Between a vacuum gauge's 80 °C oven and its electronics we need a divider that also carries everything above. Heights are from the sleeve's upper end, x and y from the axis, in mm.

- Sleeve: 80 outside, bored 77.3 for 9 down. Four M3 screws pass through its wall at -4.5, at 45° to x and y.
- Oven: 65 across, under foam that reaches height 0.
- Control board: underside at 9.9, on M3 columns at (16.5, ±29) and (-20.5, ±16.65). These also hold the top plate and connector.
- Cover: starts at 3. Inside, it narrows from 78 at 3.9 to 75 at 8. An O-ring 74 x 1.5, centred at 5.25, must push it up. A notch 3 wide and 2 high at +y stops it turning.
- Wiring: sensor wires from an 8 mm grommet at (0, 16); a plug 15.8 x 4.5 at (30.3, 0), long side along y.

Load: 150 N sideways at 48. Quantity: 1,500 a year.

Board columns, ring seat and sleeve joint all meet here, and the part must slow heat from the oven. One injection moulding in PBT-GF30 does it all, and 1,500 a year can carry the mould.

The plate is 2.5 mm thick. Four bosses, 7.6 mm across and 7.4 mm high, bring the board to its height and take M3 inserts. The push gives 150 N × 38.4 mm = 5.8 N m there. Along x, over 37 mm between column pairs, that is 156 N, or 78 N an insert. Along y the inserts at (16.5, ±29) take most: 5.8 N m × 29 / (2 × 29² + 2 × 16.65²) = 75 N each. A diagonal push is the worst, with √(78² + 75²) = 108 N on one of these: 2.1 MPa on the wall of a 4 x 4 mm insert.

Below, a skirt 77.1 mm across enters the sleeve. Four lugs deepen its 2.2 mm wall to 4.4 mm for the side inserts.

Above, a 74.6 mm rim stretches the O-ring slightly and a 2 mm shelf sets its height, so the cover's cone squeezes it about 20%. A key 2.8 mm wide fits the notch. The 6.5 x 18 mm slot clears the plug by about 1 mm all round. Walls have 0.6° of draft.

The part in FreeCAD (millimetres):

```python
"""Divider."""

import FreeCAD as App
import Part
from FreeCAD import Vector
from math import cos, radians, sin, tan

DRAFT, ROOT = 0.6, 0.6  # mouldings: draft angle, radius at the foot of walls
INSERT_D = 4
STANDOFF_L = 17
BOARD_T = 1.6
BASE_Z = 49
BASE_T = 3
SLEEVE_Z = BASE_Z + BASE_T
SLEEVE_H = 64.5
SCREW_INSET, SCREW_ANGLES = 4.5, (-45, 45, 135, 225)
SEAT_D, SEAT_L = 77.3, 9  # bored in both ends of the sleeve
SKIRT_D, SKIRT_H, SKIRT_WALL, LUG_W, LUG_DEPTH = SEAT_D - 0.2, SEAT_L - 0.5, 2.2, 8, 4.4
DIVIDER_Z, DIVIDER_T, DIVIDER_D = SLEEVE_Z + SLEEVE_H, 2.5, 79.6
RIM_D, RIM_H, BOSS_D = 74.6, 4.5, 7.6
SHELF_D = 77
SHELF_H = 2
DIVIDER_TOP, COVER_GAP = DIVIDER_Z + DIVIDER_T, 0.5  # the seam takes up the scatter of the columns
COVER_Z = DIVIDER_TOP + COVER_GAP
COVER_H = 26.5
KEY_W, KEY_PLAY = 3, 0.2  # at the rear
REBATE_H = 1
PLATE_Z = COVER_Z + COVER_H - REBATE_H
PLATE_SCREWS = [(16.5, -29), (16.5, 29)]
WIRE_AT, WIRE_HOLE = (0, 16), 9
LEAD_SLOT_X, LEAD_SLOT = 30.3, (6.5, 18, 1.5)  # passes the oven plug, 15.8 x 4.5
JACK_PITCH = 33.3
HOOD_SCREWS = [(-20.5, side * JACK_PITCH / 2) for side in (-1, 1)]
COLUMNS = PLATE_SCREWS + HOOD_SCREWS
CONTROL_Z = PLATE_Z - STANDOFF_L - BOARD_T

ORIGIN, UP = Vector(0, 0, 0), Vector(0, 0, 1)


def section(*corners):
    """Half section of a round piece, from (diameter, height) corners."""
    points = [Vector(d / 2, 0, z) for d, z in corners]
    return Part.Face(Part.makePolygon(points + points[:1]))


def turn(profile, start):
    """Round piece from its half section, with the seam of its faces at the start angle."""
    return profile.rotated(ORIGIN, UP, start).revolve(ORIGIN, UP, 360)


def ring(outer, bore, height, z=0):
    return section((bore, z), (outer, z), (outer, z + height), (bore, z + height))


def skirt(outer, z, height):
    """Drafted wall of a moulding, standing on z (hanging from it, if height is negative)."""
    lean, inner = 2 * abs(height) * tan(radians(DRAFT)), outer - 2 * SKIRT_WALL
    return section((inner, z), (outer, z), (outer - lean, z + height), (inner + lean, z + height))


def floor_at(part, z):
    """The largest flat face at a height."""
    return max([f for f in part.Faces if abs(f.CenterOfMass.z - z) < 0.01], key=lambda f: f.Area)


def lug(angle):
    """Thickening in the skirt that takes an insert."""
    x1 = SKIRT_D / 2 - LUG_DEPTH
    x2 = SKIRT_D / 2 - SKIRT_WALL / 2
    wires = []
    for z, inset in ((0, 0), (-SKIRT_H, SKIRT_H * tan(radians(DRAFT)))):
        a, b, w = x1 + inset, x2 - inset, LUG_W / 2 - inset
        wires.append(Part.makePolygon([
            Vector(a, -w, z), Vector(b, -w, z), Vector(b, w, z), Vector(a, w, z), Vector(a, -w, z)]))
    return Part.makeLoft(wires, True, True).rotated(ORIGIN, UP, angle)


boss_h = CONTROL_Z - DIVIDER_TOP
boss_top_r = BOSS_D / 2 - boss_h * tan(radians(DRAFT))

walls = [
    turn(skirt(SKIRT_D, 0, -SKIRT_H), SCREW_ANGLES[1] + 5),  # seam inside a lug, clear of its hole
    turn(skirt(RIM_D, DIVIDER_T, RIM_H), 60),  # seam inside a boss
]
walls += [lug(a) for a in SCREW_ANGLES]
walls += [Part.makeCone(BOSS_D / 2, boss_top_r, boss_h, Vector(x, y, DIVIDER_T)) for x, y in COLUMNS]
divider = Part.makeCylinder(DIVIDER_D / 2, DIVIDER_T).multiFuse(walls).removeSplitter()

for z in (0, DIVIDER_T):
    divider = divider.makeFillet(ROOT, floor_at(divider, z).Edges)

shelf = turn(ring(SHELF_D, RIM_D - SKIRT_WALL, SHELF_H, DIVIDER_T), 90)  # seam inside the key
key_w = KEY_W - KEY_PLAY
key = Part.makeBox(key_w, (DIVIDER_D - RIM_D - KEY_PLAY) / 2, SHELF_H,
                   Vector(-key_w / 2, RIM_D / 2, DIVIDER_T))  # key for the cover
divider = divider.multiFuse([shelf, key]).removeSplitter()

wire_hole = Part.makeCylinder(WIRE_HOLE / 2, DIVIDER_T, Vector(*WIRE_AT, 0))
slot_l, slot_w, slot_r = LEAD_SLOT
lead_slot = Part.makeBox(slot_l, slot_w, DIVIDER_T, Vector(LEAD_SLOT_X - slot_l / 2, -slot_w / 2, 0))
lead_slot = lead_slot.makeFillet(slot_r, [e for e in lead_slot.Edges if abs(e.Length - DIVIDER_T) < 0.001])

holes = [wire_hole, lead_slot]
holes += [Part.makeCylinder(INSERT_D / 2, boss_h, Vector(x, y, DIVIDER_T)) for x, y in COLUMNS]
for angle in SCREW_ANGLES:
    outward = Vector(cos(radians(angle)), sin(radians(angle)), 0)
    start = outward * (SKIRT_D / 2) + Vector(0, 0, -SCREW_INSET)
    holes.append(Part.makeCylinder(INSERT_D / 2, LUG_DEPTH + 1, start, outward * -1))
for hole in holes:
    divider = divider.cut(hole)

result = divider
Part.show(result)
```
